This is the rear face of a robot vacuum's pull-out dust and water cassette. Datum: robot's centre and floor, y to the rear, mm.

It fills an opening from z 14 to 70 in a round body, whose radius falls from 174 at z 20 to 172.1 at z 70. The opening's half width is 123.8 at the bottom and 120.8 at the top. It is fixed for good to the ABS bin, whose back is flat at y 150 for x ±66, then slants to (±101, 126). The bin's lid, from z 68 to 69.6, ends at y 149.4.

A dock sucks dust out at x ±22, z 19 to 35. There a flap 49 wide hangs on a 2.4 pin at y 151.5, z 39.5, and swings 60 degrees rearward. Above it a button 39 wide, bottom at z 64, slides down 2.5 on a spring that stands at z 56. Two charging strips, 18 degrees wide, sit at ±33 degrees, z 31 to 41, their end tabs folded behind the face; a roller pushes each with 2.3 N, at x ±100.5. The owner pulls with 10 N. 100,000 yearly.

The face is a 2 mm wall of 173.3 mm radius, upright, so the dock's seal meets a smooth curve. As the body tapers, the face lies 0.7 mm inside its line at z 20, but stands 1.2 mm proud of it at the top. Its ends lean 3 degrees like the opening, with under 1 mm of play. ABS matches the bin, so the two can be welded.

A port of 50 x 20 mm opens into a chute 59 x 27 mm inside, which reaches forward to the bin and gives the flap room to swing. Slots from the front take the flap's pin. Above the chute, a pocket 39.4 mm wide has its shelf at z 56 for the button's spring, with a slot on each side for its runners. Chute and pocket end on the bin's back, where they are welded.

Four narrow slots let the strips' tabs through. Behind each strip, at x ±96, a rib 1.4 mm thick stands on the bin's slanted wall and carries the roller's push to it. The push lands 4.5 mm further out, and reaches the rib through the face. The mould parts along the curve.

The model, in CadQuery:

```python
"""Fascia."""

import math
import cadquery as cq

DRAFT = 0.6
SHUT = 3  # lean of an edge along which the halves of a mould shut on each other
WALL = 2.0
ROOT_R = 0.6  # at the roots of ribs, chute and pocket
RUN = 0.2  # play of moulded running fits
SIDES = (1, -1)
REAR_X, REAR_TOP = 122, 70  # the opening for the cassette
RELEASE_W = 39
RELEASE_Z = 64
RELEASE_TRAVEL = 2.5
DUCT_TOP = 68
BIN_X = 101
BIN_Y = (64, 150)
BIN_Z = 12.2
TANK_TOP = 62
DUST_X = 55
PORT_Z = (19, 35)
FASCIA_R, FASCIA_Z, CHUTE_X, CHUTE_Z, SHELF_Z = 173.3, 14, 29.5, (16, 43), 56
FASCIA_RIB_X, FASCIA_RIB_T, FASCIA_RIB_Z = 96, 1.4, (16, 60)  # a rib behind each terminal stands on the tank
RUNNER_Y = 166
FLAP_AT = (151.5, 39.5)
FLAP_PIN = 2.4
TERMINAL_ANGLE = 33
TERMINAL_SPAN = 18
TERMINAL_Z = (31, 41)

REAR_Y = (145, FASCIA_R - 1)  # reach of the chute and the pocket


def sin(degrees):
    return math.sin(math.radians(degrees))


def tan(degrees):
    return math.tan(math.radians(degrees))


def block(x, y, z):
    """A box between pairs of limits."""
    size = [b - a for a, b in (x, y, z)]
    return cq.Workplane().box(*size, centered=False).translate((x[0], y[0], z[0]))


def rounded(width, height, r):
    return cq.Sketch().rect(width, height).vertices().fillet(r)


def rear_bar(half_width, z0, z1, r):
    """A rounded bar drawn at the rear, narrowing inwards by the draft."""
    return (
        cq.Workplane("XZ", origin=(0, REAR_Y[1], (z0 + z1) / 2))
        .placeSketch(rounded(2 * half_width, z1 - z0, r))
        .extrude(REAR_Y[1] - REAR_Y[0], taper=DRAFT)
    )


def rear_hollow(half_width, z0, z1, r):
    """A rounded hollow sized at the rear, widening inwards by the draft."""
    depth = REAR_Y[1] - REAR_Y[0]
    grow = depth * tan(DRAFT)
    plane = cq.Plane(origin=(0, REAR_Y[0], (z0 + z1) / 2), xDir=(1, 0, 0), normal=(0, 1, 0))
    return (
        cq.Workplane(plane)
        .placeSketch(rounded(2 * (half_width + grow), z1 - z0 + 2 * grow, r + grow))
        .extrude(depth, taper=DRAFT)
    )


BIN_OUTLINE = [(-BIN_X, BIN_Y[0]), (BIN_X, BIN_Y[0]), (BIN_X, 126), (66, BIN_Y[1]), (-66, BIN_Y[1]), (-BIN_X, 126)]


def bin_outside():
    tank = cq.Workplane(origin=(0, 0, BIN_Z)).polyline(BIN_OUTLINE).close().extrude(TANK_TOP - BIN_Z, taper=DRAFT)
    duct = (
        cq.Workplane(origin=(0, sum(BIN_Y) / 2, BIN_Z))
        .rect(2 * (DUST_X + 2.3), BIN_Y[1] - BIN_Y[0])
        .extrude(DUCT_TOP - BIN_Z, taper=DRAFT)
    )
    return tank.union(duct)


top, half = REAR_TOP - 0.4, RELEASE_W / 2


def at_root(edge):
    """Edges where the chute, the pocket and the ribs meet the inside of the wall."""
    points = [edge.positionAt(t) for t in (0, 0.5, 1)]
    middle = points[1]
    return (
        all(abs(math.hypot(p.x, p.y) - (FASCIA_R - WALL)) < 0.01 for p in points)
        and FASCIA_Z + 0.005 < middle.z < top - 0.005
        and abs(middle.x) < REAR_X - 10
    )


# the curved wall, whose ends lean
lean = (REAR_TOP - FASCIA_Z) / 2 * tan(SHUT)
low, high = REAR_X - 0.5 + lean, REAR_X - 0.5 - lean
opening = (
    cq.Workplane("XZ", origin=(0, 185, 0))
    .polyline([(-low, FASCIA_Z), (low, FASCIA_Z), (high, REAR_TOP), (-high, REAR_TOP)])
    .close()
    .extrude(85)
)
fascia = (
    cq.Workplane(origin=(0, 0, FASCIA_Z))
    .circle(FASCIA_R)
    .circle(FASCIA_R - WALL)
    .extrude(top - FASCIA_Z)
    .intersect(opening)
)

# the chute round the flap, and the pocket of the release
chute = rear_bar(CHUTE_X + WALL, FASCIA_Z, CHUTE_Z[1] + WALL, 3).cut(rear_hollow(CHUTE_X, *CHUTE_Z, 1))
pocket = rear_bar(half + 2.3, SHELF_Z - WALL, top + 4, 3).cut(rear_hollow(half + 0.2, SHELF_Z, top + 6, 1))
ribs = [
    cq.Workplane("XZ", origin=(s * FASCIA_RIB_X, 145, sum(FASCIA_RIB_Z) / 2))
    .rect(FASCIA_RIB_T, FASCIA_RIB_Z[1] - FASCIA_RIB_Z[0])
    .extrude(20, taper=DRAFT)
    for s in SIDES
]
inside = cq.Workplane().circle(FASCIA_R - 1).extrude(top)
for part in (chute, pocket, *ribs):
    fascia = fascia.union(part.intersect(inside).cut(bin_outside()))
fascia = fascia.edges().filter(at_root).fillet(ROOT_R)

fascia = fascia.cut(block((-30, 30), (140, BIN_Y[1] - 0.2), (DUCT_TOP - 1, top)))  # clears the bin's lid

port = (
    cq.Workplane("XZ", origin=(0, 180, (PORT_Z[0] + PORT_Z[1] + 2) / 2))
    .placeSketch(rounded(50, PORT_Z[1] - PORT_Z[0] + 4, 4))
    .extrude(15)
)
release = block((-half - 0.15, half + 0.15), (166, 180), (RELEASE_Z - RELEASE_TRAVEL - 0.2, 80))
fascia = fascia.cut(port).cut(release)

runner = block((-30, 30), (140, RUNNER_Y), (SHELF_Z, RELEASE_Z + WALL))
flap_slot = (
    cq.Workplane("YZ", origin=(0, (FLAP_AT[0] + 140) / 2, FLAP_AT[1]))
    .slot2D(FLAP_AT[0] - 140 + FLAP_PIN + RUN, FLAP_PIN + RUN)
    .extrude(35, both=True)
)
fascia = fascia.cut(runner).cut(flap_slot)

tabs = [s * (FASCIA_R - 1.2) * sin(TERMINAL_ANGLE + k * (TERMINAL_SPAN / 2 + 0.25)) for s in SIDES for k in SIDES]
for x in tabs:
    fascia = fascia.cut(block((x - 1.8, x + 1.8), (110, 180), (TERMINAL_Z[0] - 0.2, TERMINAL_Z[1] + 0.2)))

result = fascia
```
